The underside of a robot's cast base has a round service opening, closed by a flat steel plate 4 mm thick. We need the seal between them.

Measured from the centre of the opening: the opening is 200 mm across, the milled recess for the plate is 240 mm, and six M6 screws stand evenly on a 218 mm circle. The plate is to end up 0.8 mm from the base.

Coolant and washing water run under the base, and oil may drip from inside. The plate comes off for work on the cables, so the seal should survive that. 1,500 a year.

Flat faces and six screws suit a plain flat ring. Nitrile stands both oil and coolant. The ring is cut from soft closed-cell nitrile sponge, 1.5 mm thick, on a steel-rule die, which needs no mould.

Squeezed to 0.8 mm, a solid sheet of 1 mm would give up a fifth of its thickness, but the plate can't press it so far all round. Even if the rubber slid freely, this would take about 1.2 MPa, or 22 N on each millimetre of the 18 mm wide ring. Between screws 109 mm apart, a strip of the 4 mm plate as wide as the ring would then bow by about 0.4 mm, twice the squeeze. So a solid ring could leak midway between the screws.

The sponge gives up 0.7 mm at about 0.15 MPa. This bows the plate by only 0.05 mm, so the sponge stays pressed all round. Even if half of the squeeze stayed in it for good, it would be 1.15 mm thick and still fill the gap when the plate goes back.

Sponge is too soft to set the plate's distance. Each of its six holes therefore takes a zinc-plated steel washer, 6.4 mm inside, 10 mm across and 0.8 mm thick, which the screw clamps between plate and base. These six washers are to be added to the robot's parts list.

The ring is 236 mm outside, so it drops into the recess with 2 mm to spare all round. Inside it is 200 mm, flush with the opening, where it doesn't hang into the way of the cables. The screw circle then runs down the middle of its 18 mm width. Holes of 10 mm leave 4 mm of sponge on either side of each washer, and the washers, held by the screws, keep the ring in place.

The part in CadQuery (millimetres):

```python
"""Bottom gasket."""

import cadquery as cq

# soft closed-cell nitrile; a steel washer 0.8 thick in each hole sets the plate's distance
THICK = 1.5
HOLE = 10
HATCH_D = 236
WIDTH = 18
SCREW_COUNT, SCREW_CIRCLE = 6, 218

result = (
    cq.Workplane("XY")
    .circle(HATCH_D / 2)
    .circle(HATCH_D / 2 - WIDTH)
    .extrude(THICK)
    .cut(
        cq.Workplane("XY")
        .polarArray(SCREW_CIRCLE / 2, 0, 360, SCREW_COUNT)
        .circle(HOLE / 2)
        .extrude(THICK)
    )
)
```
